- 80,000 a year, four to each floating pool robot.
- The hub carries a soft tread that rolls along the pool wall. The tread is moulded round it afterwards, is 51 mm across and 11 mm high, and over most of that height needs at least 4 mm of depth under its teeth, which are 2 mm high.
- It turns freely on a fixed upright stainless pin, 4 mm in diameter.
- Datum: the face of the 7.4 mm boss below the hub. The part above it begins 11.8 mm higher. The floor round the boss lies 0.5 mm below the datum.
- Load: 4 N steady from the side, and bumps from 6.5 kg at 0.15 m/s.
- Always under water, with some grit and no lubrication.

The hub must run wet on steel without grease, so it is moulded in acetal. The bore is 4.2 mm, which leaves 0.2 mm of play for grit and water. Over about 11 mm of pin, 4 N gives 4 / (4 x 11) = 0.09 MPa, so no separate bush is needed.

The tread takes the outer 6 mm of radius, which leaves a rim of 39 mm. Solid, that would be a thick lump that sinks as it cools. The hub is therefore a dish: a boss, a rim about 2 mm thick and a 2.2 mm web near the top.

The soft tread won't bond well to acetal. A rib round the middle of the rim, 2 mm wide and 1.2 mm high, keys it against sliding off. The mould parts at this rib and is gated there, where the tread hides the mark.

The boss is 11.2 mm long and stands 0.2 mm above the rim, so only the boss rubs on the part above. It has 0.6 mm of end play.

The model, in build123d:

```python
"""Wheel hub."""

import math
from build123d import *

WHEEL_T = 11
HUB_D = 39
PIN_D = 4


def point(axis, u, v, level):
    return Vector(*{"X": (level, u, v), "Y": (u, level, v), "Z": (u, v, level)}[axis])


def corners(outline, inset=0.0):
    """The outline's corners, moved in by inset: place, way in, way out and radius."""
    flat = [Vector(p[0], p[1]) for p in outline]
    hand = math.copysign(1, sum(a.cross(b).Z for a, b in zip(flat, flat[1:] + flat[:1])))
    for before, here, after, given in zip(flat[-1:] + flat, flat, flat[1:] + flat[:1], outline):
        a, b = (here - before).normalized(), (after - here).normalized()
        radius = given[2] if len(given) > 2 else 0
        inward = Vector(-a.Y - b.Y, a.X + b.X) * (hand / (1 + a.dot(b)))
        yield here + inward * inset, a, b, radius and max(radius - inset * hand * math.copysign(1, a.cross(b).Z), 0.3)


def contour(outline, level, axis="Z", inset=0.0):
    """The closed wire of an outline, with its corners rounded."""
    runs = []
    for here, a, b, radius in corners(outline, inset):
        half = math.acos(max(min(a.dot(b), 1), -1)) / 2
        spots = [here - a * radius * math.tan(half), here + (b - a).normalized() * radius * (1 / math.cos(half) - 1), here + b * radius * math.tan(half)] if radius else [here]
        runs.append([point(axis, p.X, p.Y, level) for p in spots])
    edges = []
    for run, following in zip(runs, runs[1:] + runs[:1]):
        edges += [Edge.make_three_point_arc(*run)] if len(run) > 1 else []
        edges.append(Edge.make_line(run[-1], following[0]))
    return Wire(edges)


class Turned(BasePartObject):
    """An outline of (radius, level) revolved about the axis."""

    def __init__(self, outline, axis="Z", mode=Mode.ADD):
        if axis == "Z":
            section = contour(outline, 0, "Y")
        else:
            section = contour([(p[1], p[0], *p[2:]) for p in outline] if axis == "X" else outline, 0, "Z")
        super().__init__(Solid.revolve(Face(section), 360, getattr(Axis, axis)), mode=mode)


def hub_rim():
    """The hub's rim in section: a rib round its middle keys the tyre."""
    r, mid = HUB_D / 2, WHEEL_T / 2
    return [(r - 0.1, 0), (r, mid - 1), (r + 1.2, mid - 1), (r + 1.2, mid + 1), (r, mid + 1), (r - 0.1, WHEEL_T)]


r, mid, bore = HUB_D / 2, WHEEL_T / 2, PIN_D / 2 + 0.1
with BuildPart() as hub:
    Turned([(bore + 0.3, 0), (4.2, 0), (4.4, WHEEL_T - 2.6), (r - 2.3, WHEEL_T - 2.6), (r - 2.1, 0), *hub_rim(), (r - 3, WHEEL_T), (r - 3.4, WHEEL_T - 0.4),
            (5, WHEEL_T - 0.4), (4.5, WHEEL_T + 0.2), (bore + 0.3, WHEEL_T + 0.2), (bore, WHEEL_T - 0.1), (bore, 0.3)])

result = hub.part
```
